- Inner half of a toy robot's left leg, thigh and shin in one; 200,000 a year.
- Datum: hip axis in the leg's middle plane, where the outer half meets it. x runs inboard, y back, z up.
- Hip: a 5 mm steel pin, fast in the leg by a knurl 5.1 across, with a collar against the middle plane. It turns in a frame whose face is at x 7.8, and its other end, at x -8, lies in a bore of the outer half.
- Stroke: ±10°, ended by a notch in that face at z 16, 10 wide and 2.2 deep.
- A 2 mm steel pin at z 31 must stick out inboard to x 20.9, to move head and arm; the head's fork takes it at x 17.4.
- Ankle: z -55. The shoe's ring has a 7.25 bore and ends at x 21.4. A 19 mm disc is glued over the ankle, on a face at x 24.8 that leans 9.5° to look slightly up; its 3.1 mm peg goes in to x 19.2.
- A link 3.6 thick runs inside the leg at x 3.5, from (y 13, z 7) down to (y 13, z -48). To pass the knee it is cranked forward, and lies at y 2 to 7.4 from z -11 to -35. It leaves through the back of the thigh.
- Two motor wires pass up inside.
- Loads: 70 N sideways at the sole, z -79; 25 N along y on the 2 mm pin.

Everything here turns about crosswise axes, so the half draws inboard and each pivot moulds as a plain boss or bore. ABS with 1.5 mm walls suits a visible shell.

The sideways pull brings 70 x 79 = 5.5 N·m to the hip pin. I give it an 8.5 mm boss and press it in along the full 7.7 mm to the middle plane, in a tapered bore. Alone, that seat would bear 6 x 5530 / (5 x 7.7²) = 112 MPa at its ends, and ABS yields at about 40. So the outer half must hold the pin's other end too: over 15.7 mm in all, the pressure falls to about 27 MPa. The boss ends 0.1 mm from the frame. Above it a 4.4 mm peg reaches 2 mm into the notch and stops the stroke.

The upper pin needs a support above the thigh, so the inner wall rises as a lever 3 mm thick and at least 9 mm wide. The pin's hole is blind, which sets its depth. But behind its chamfer it grips only 4 mm, and the head's fork pushes 12.5 mm from the middle of that: 6 x 25 x 12.5 / (2 x 4²) + 25 / (2 x 4) = 62 MPa, more than ABS bears. So the pin's seat as drawn misses the 25 N. Its boss must grow 1 mm outboard, to x 0.9, with the hole right through and the pin 2 mm longer; a stop in the press then sets the depth. Over 6 mm the pressure is 6 x 25 x 13.5 / (2 x 6²) + 25 / (2 x 6) = 30 MPa. The 25 N bends the lever by at most 25 x 31 / 40 = 19 MPa.

At the ankle a 7 mm trunnion points inward into the shoe's ring. Openings in the thigh's back and top pass link and wires. Two screw wells and one spigoted boss join the outer half.

The model, in build123d:

```python
"""Left leg inner. Here x runs outboard from the leg's middle plane, and the hip axis is at z 79."""

import math
from functools import cache
from build123d import *

CUT = Mode.SUBTRACT
OUTER = 1
INNER = -1
XZ = Plane.XZ
YZ = Plane.YZ


def both(half):
    """A closed outline from its right half, bottom to top."""
    return half + [(-p[0], *p[1:]) for p in reversed(half) if p[0]]


def rect(u0, u1, v0, v1, r=0):
    return [(u0, v0, r), (u1, v0, r), (u1, v1, r), (u0, v1, r)]


def sin(angle):
    return math.sin(math.radians(angle))


def cos(angle):
    return math.cos(math.radians(angle))


def tan(angle):
    return math.tan(math.radians(angle))


HIP_Z = 79
LEG_X = 36
LEG_LENGTH = 55
ANKLE_Z = HIP_Z - LEG_LENGTH
PIN_RISE = 31
WALL = 1.5
RIB = 1.2
DRAFT = 0.6
SKIN_DRAFT = 2
SHUT_OFF = 3
RELIEF = 0.5
PILOT = 1.8
THROUGH = 2.5
BOSS_D, SPIGOT_D, SPIGOT_H, WELL_D, SEAT = 5, 4.6, 1, 5, 2.5
PIN_PRESSED = 1.98
LEAD_IN = 0.4
FILLET = WALL / 2
ROOT_FILLET = 0.4
LOFT_ANGLES = (0, 6, 13, 21, 29, 37, 45, 53, 61, 69, 76, 82, 87)  # of the sections, from outline to summit
THIGH = (YZ, (-1, 73.5), (13.1, 13.1), [(14.5, 73, 2.3), (10, 84, 2.3), (-1, 88, 2.3), (-12, 84, 2.3), (-16.5, 73, 2.3), (-11.5, 62, 2.3), (-1, 58, 2.3), (10.3, 62, 2.3)])
KNEE = (YZ, (-1, 58), (13.4, 13.4), [(13.3, 53, 2.3), (13.5, 61.5, 2.3), (9, 68.3, 2.4), (-1, 70, 2.4), (-10, 68, 2.4), (-14.5, 60.5, 2.3), (-15, 52, 2.3),
                                     (-11, 45, 2.6), (-1, 43, 2.6), (9, 45.5, 2.6)])
SHIN = (YZ, (0, 14), (25.4, 25.4), [(0, -10, 3.2), (19, -4, 3.4), (26, 13, 3.4), (24.5, 29, 3), (20.5, 40, 2.2), (13, 52, 1.8), (6.5, 59, 1.7), (-1, 61.5, 1.7),
                                    (-8, 58.5, 1.7), (-14, 50.5, 1.8), (-19.5, 39, 2.3), (-24, 28, 3.2), (-26, 13, 3.5), (-19, -4, 3.4)])
HIP_PIN_D, HIP_PIN_ENDS, HIP_COLLAR, HIP_BOSS_D = 5, (2, 44), (7.5, 1.5), 8.5  # the collar lies between the leg's halves
FRAME_X = 28.2
STOP_RISE = 16
STOP_D = 4.4
THIGH_FLAT = 7.3
LEVER_T = 3
LEG_PIN_END = 33.1
LEG_LEVER = [(-7, 80), (4.5, 80), (4.5, HIP_Z + PIN_RISE + 3.2, 3.2), (-4.5, HIP_Z + PIN_RISE + 3.2, 3.2)]
THIGH_SCREW, THIGH_POCKET = (-11, 74.5, 6.1), (-13, 74.5)
SHIN_SCREWS, SHIN_WELL_D = [(-13.6, 36.2, 11), (14.6, 41.6, 9)], 6.2
HEM = [(-40, -20), (40, -20), (40, 33.6), (19.3, 33.6, 3), (11.6, 9.5, 3), (-13.6, 9.5, 3), (-20.5, 26.3, 4), (-40, 27.3)]
TONGUE, TONGUE_NOTCH = both([(11.8, 20), (11.3, 30), (8.5, 43.3, 3), (0, 45.5, 12)]), 29.6
KNEE_TAB = both([(5, 47), (3.6, 54.5, 0.8)])
STRIPES = [[(y, 36, 0.7), (y + 1.7, 36, 0.7), (y + 4.2, 49, 0.7), (y + 2.5, 49, 0.7)] for y in (-9, -4.5)]
TRUNNION_D, ANKLE_BOSS, DISC_PEG_D = 7, 21.4, 3.2
DISC_D, DISC_X, DISC_LEAN = 19, 24.8, 9.5
LINK_X = -3.5
LINK_T = 3.6
LINK_WINDOW = rect(4.9, 20, 73, 92, 1)


@cache
def _loft(plane, summit, high, outline, side, inset, past):
    plane, high, count = Plane(*plane), high - inset, min(2 * len(outline), 32)
    points = [Vector(p) for p in outline]
    way = (points[1] - points[0]).normalized() + (points[0] - points[-1]).normalized()
    rim = Edge.make_spline(points + points[:1], [way.normalized()] * 2, scale=False)
    rays = []
    for k in range(count):
        p, t = rim.position_at(k / count), rim.tangent_at(k / count)
        rays.append((Vector(p.X, p.Y) + Vector(-t.Y, t.X).normalized() * inset - Vector(summit), p.Z))
    sections, half = [], count // 2
    for angle in LOFT_ANGLES:
        ring = []
        for ray, n in rays:
            out, up = (v / (cos(angle) ** n + sin(angle) ** n) ** (1 / n) for v in (cos(angle), sin(angle)))
            up = 1 if angle == LOFT_ANGLES[-1] else up
            out *= 1 - tan(SKIN_DRAFT) * up * high / ray.length
            ring.append(plane.from_local_coords(Vector(summit) + ray * out + Vector(0, 0, side * (up * (high + past) - past))))
        ways = [((ring[k + 1] - ring[k - 1]) * 8 - (ring[k + 2] - ring[k - 2])) / 12 for k in (0, half)]
        arcs = (ring[:half + 1], ways), (ring[half:] + ring[:1], ways[::-1])
        sections.append(Wire([Edge.make_spline(*arc, parameters=list(range(half + 1)), scale=False) for arc in arcs]))
    return Solid.make_loft(sections)


def pillow(form, side, inset=0, past=0):
    """Half of a sculpted body, lofted from its outline to its summit. inset moves its skin inward; past carries it beyond the parting."""
    plane, summit, heights, points = form
    return _loft(tuple(tuple(v) for v in (plane.origin, plane.x_dir, plane.z_dir)), summit, heights[side < 0], tuple(points), side, inset, past)


def hollow(form, side):
    """The room inside that half."""
    return pillow(form, side, WALL, 1)


def outline(points, grow=0):
    """A flat face through corners (u, v, radius), grown all round."""
    corners = [(Vector(p[0], p[1]), p[2] if len(p) > 2 else 0) for p in points]
    if sum(a.cross(b).Z for (a, _), (b, _) in zip(corners, corners[1:] + corners[:1])) < 0:
        corners.reverse()
    bends = []
    for k, (p, r) in enumerate(corners):
        a, b = (p - corners[k - 1][0]).normalized(), (corners[(k + 1) % len(corners)][0] - p).normalized()
        half = math.atan2(a.cross(b).Z, a.dot(b)) / 2
        out = Vector((a + b).Y, -(a + b).X).normalized()
        p, r = p + out * grow / math.cos(half), max(r + math.copysign(1, half) * grow, 0) if r else 0
        reach = r * abs(math.tan(half))
        bends.append((p - a * reach, p - out * math.copysign(r / math.cos(half) - r, half), p + b * reach))
    edges = []
    for (start, middle, end), following in zip(bends, bends[1:] + bends[:1]):
        if (end - start).length > 1e-4:
            edges.append(Edge.make_three_point_arc(start, middle, end))
        if (following[0] - end).length > 1e-4:
            edges.append(Edge.make_line(end, following[0]))
    return Face(Wire(edges))


def prism(plane, points, start, end, draft=0, grow=0):
    """An outline extruded from depth start to depth end; it widens on the way by draft."""
    if draft > 0:
        start, end, grow = end, start, grow + abs(end - start) * tan(draft)
    way, length = math.copysign(1, end - start), abs(end - start)
    face = outline([(way * p[0], *p[1:]) for p in points], grow)
    solid = Solid.extrude_taper(face, (0, 0, length), abs(draft)) if draft else Solid.extrude(face, (0, 0, length))
    return Plane(plane.origin + plane.z_dir * start, plane.x_dir * way, plane.z_dir * way) * solid


def rod(plane, at, d, start, end, draft=0):
    """A round feature, d across at depth start; it widens toward depth end by draft."""
    way, length = math.copysign(1, end - start), abs(end - start)
    base = Plane(plane.from_local_coords((at[0], at[1], start)), plane.x_dir * 0.8 + plane.y_dir * 0.6, plane.z_dir * way)
    return Solid.make_cone(d / 2, d / 2 + length * tan(draft), length, base) if draft else Solid.make_cylinder(d / 2, length, base)


def blend(plane, side, radius=FILLET):
    """Rounds the corners that the last feature left, on that side of the parting."""
    fillet([edge for edge in edges(Select.NEW) if side * plane.to_local_coords(edge @ 0.5).Z > 0.1], radius)


def stand(plane, side, features, radius=ROOT_FILLET):
    """In the room: ribs or bosses, with fillets at their roots."""
    for feature in features:
        add(feature, mode=CUT)
        blend(plane, side, radius)


def beyond(plane, side):
    """All that lies on that side of a parting."""
    return prism(plane, rect(-300, 300, -300, 300), 0, side * 200)


def sink(form, side, tools, depth=RELIEF):
    """Sinks a sculpted skin evenly where the tools meet it."""
    add([tool - pillow(form, side, depth, 0.6) for tool in tools], mode=CUT)


def lift(form, side, tools, height=RELIEF):
    """Raises it likewise."""
    add([tool & pillow(form, side, -height) for tool in tools])


def screw_wells(plane, side, points, d=WELL_D):
    """On the skin: the wells that the screw heads lie in."""
    add([rod(plane, p, d, side * SEAT, side * 45, DRAFT) for p in points], mode=CUT)


def well_walls(plane, side, points, d=WELL_D, root=0):
    """In the room: the wells' walls, each with a socket for the other half's boss."""
    add([rod(plane, p, d + 2 * RIB, -side / 2, side * 45, DRAFT) for p in points], mode=CUT)
    if root:
        blend(plane, side, root)
    add([rod(plane, p, SPIGOT_D + 0.2, -side * 0.8, side * SPIGOT_H) + rod(plane, p, THROUGH, 0, side * (SEAT + 1)) for p in points])


def pilot(plane, side, at, depth, start=SPIGOT_H + 0.5):
    """The hole for a tapping screw, from beyond the parting."""
    return rod(plane, at, PILOT + 0.06 + 2 * (start - SPIGOT_H) * tan(DRAFT), -side * start, side * depth, -DRAFT)


def screw_bosses(plane, side, points):
    """In the room: bosses from the parting to the shell, with their pilot holes."""
    add([rod(plane, p, BOSS_D, -side / 2, side * 45, DRAFT) for p in points], mode=CUT)
    add([pilot(plane, side, p, p[2]) for p in points])


def spigots(plane, side, points, height=SPIGOT_H):
    """The bosses' ends, which stand past the parting and locate the other half."""
    add([rod(plane, p, SPIGOT_D, side / 2, -side * height, -DRAFT) - rod(plane, p, PILOT + 0.05, side, -side * 6, DRAFT) for p in points])


def lead_in(plane, at, d, start, way):
    """The chamfer at the mouth of a hole that runs that way from depth start."""
    return rod(plane, at, d + 2 * LEAD_IN + 0.2, start - way * 0.1, start + way * (LEAD_IN + 0.1), -45)


def shell(skin, room):
    with BuildPart() as piece:
        add(skin)
        add(room, mode=CUT)
    return piece.part


def disc_seat(side):
    """The leaning face that an ankle disc lies on."""
    return Plane((side * DISC_X, 0, ANKLE_Z), x_dir=(0, 1, 0), z_dir=(side * cos(DISC_LEAN), 0, sin(DISC_LEAN)))


def thigh_flat(x, z, r=0):
    """What the belly takes from the thigh's inner side."""
    return prism(XZ, [(-x, 120), (-x, z, r), (-x - 8, z - 5), (-25, z - 5), (-25, 120)], -30, 30)


@cache
def leg_skin(side):
    with BuildPart() as skin:
        for form in (SHIN, KNEE, THIGH):
            add(pillow(form, side))
        lift(SHIN, side, [prism(XZ, TONGUE, 5, 40)], 0.7)
        lift(KNEE, side, [prism(XZ, KNEE_TAB, 5, 40)], 0.7)
        add(rod(YZ, (0, ANKLE_Z), DISC_D + 1.4, side * 18, side * 30, -3) - beyond(disc_seat(side), 1))
        add(prism(YZ, HEM, -side, side * 30, SHUT_OFF), mode=CUT)
        add(rod(YZ, (0, ANKLE_Z), DISC_PEG_D - 0.16, side * (ANKLE_BOSS - 3.2), side * 30, DRAFT), mode=CUT)
        if side == OUTER:
            sink(SHIN, side, [prism(YZ, points, 5, 30) for points in STRIPES])
            add(rod(YZ, THIGH_POCKET, 9, SEAT, 20, 2), mode=CUT)
        else:
            add(prism(YZ, LEG_LEVER, -THIGH_FLAT - 0.5, 0, SHUT_OFF))
            add(thigh_flat(THIGH_FLAT, 64.8, FILLET), mode=CUT)
            add([rod(YZ, (0, HIP_Z), HIP_BOSS_D, -6, FRAME_X + 0.1 - LEG_X), rod(YZ, (0, HIP_Z + STOP_RISE), STOP_D, -6, FRAME_X - 2 - LEG_X)])
            add([rod(YZ, (0, HIP_Z + PIN_RISE), PIN_PRESSED, -10, LEG_PIN_END - LEG_X), lead_in(YZ, (0, HIP_Z + PIN_RISE), PIN_PRESSED, -THIGH_FLAT, 1)], mode=CUT)
            add(rod(YZ, (THIGH_POCKET[0] - 5, THIGH_POCKET[1]), 9, -WALL, -20, 2), mode=CUT)
            screw_wells(YZ, side, SHIN_SCREWS[:1], SHIN_WELL_D)
            screw_wells(YZ, side, SHIN_SCREWS[1:])
    return skin.part


@cache
def leg_room(side):
    with BuildPart() as room:
        for form in (SHIN, KNEE, THIGH):
            add(hollow(form, side))
        add(prism(XZ, [(-11, 15), (11, 15), (11, TONGUE_NOTCH - 0.2, 0.5), (0, TONGUE_NOTCH), (-11, TONGUE_NOTCH - 0.2, 0.5)], 15, 40))
        add([rod(YZ, (0, ANKLE_Z), 10, side * (ANKLE_BOSS + 0.3), side * 30, DRAFT), rod(YZ, (0, ANKLE_Z), TRUNNION_D, side * (ANKLE_BOSS - 4.5), side * 30, DRAFT)], mode=CUT)
        if side == OUTER:
            add(rod(YZ, THIGH_POCKET, 11.6, -0.5, 20, 2), mode=CUT)
            add(rod(YZ, THIGH_SCREW, SPIGOT_D + 0.2, -0.8, SPIGOT_H) + rod(YZ, THIGH_SCREW, THROUGH, 0, SEAT + 1))
            screw_bosses(YZ, side, SHIN_SCREWS)
            add(rod(YZ, (0, HIP_Z), HIP_BOSS_D, HIP_COLLAR[1] + 0.1, 20, DRAFT), mode=CUT)
            add([rod(YZ, (0, HIP_Z), HIP_PIN_D + 0.05, HIP_PIN_ENDS[1] + 2 - LEG_X, 0, DRAFT), lead_in(YZ, (0, HIP_Z), HIP_PIN_D + 0.2, HIP_COLLAR[1] + 0.1, 1)])
        else:
            stand(YZ, side, [thigh_flat(THIGH_FLAT - WALL, 63.8)], FILLET)
            add(prism(YZ, rect(-9, 16, 81, 120, 1), 0.8, LEVER_T - THIGH_FLAT, -DRAFT))  # way for the wires
            add(prism(YZ, LINK_WINDOW, 0.7, LINK_X - LINK_T / 2 - 0.4, -DRAFT))
            stand(YZ, side, [rod(YZ, (0, HIP_Z), HIP_BOSS_D - 0.2, 0.5, -10, DRAFT), rod(YZ, (0, HIP_Z + PIN_RISE), 4.6, LEG_PIN_END + 1 - LEG_X, -10, DRAFT),
                             rod(YZ, (THIGH_POCKET[0] - 5, THIGH_POCKET[1]), 12, -0.5, -20, 2)])
            add([rod(YZ, (0, HIP_Z), HIP_PIN_D - 0.1, -8.5, 0.8, DRAFT), lead_in(YZ, (0, HIP_Z), HIP_PIN_D + 0.1, 0, -1)])
            screw_bosses(YZ, side, [THIGH_SCREW])
            well_walls(YZ, side, SHIN_SCREWS[:1], SHIN_WELL_D, ROOT_FILLET)
            well_walls(YZ, side, SHIN_SCREWS[1:])
    return room.part


@cache
def make_left_leg_inner():
    with BuildPart() as piece:
        add(shell(leg_skin(INNER), leg_room(INNER)))
        spigots(YZ, INNER, [THIGH_SCREW])
    return piece.part


result = make_left_leg_inner()
```
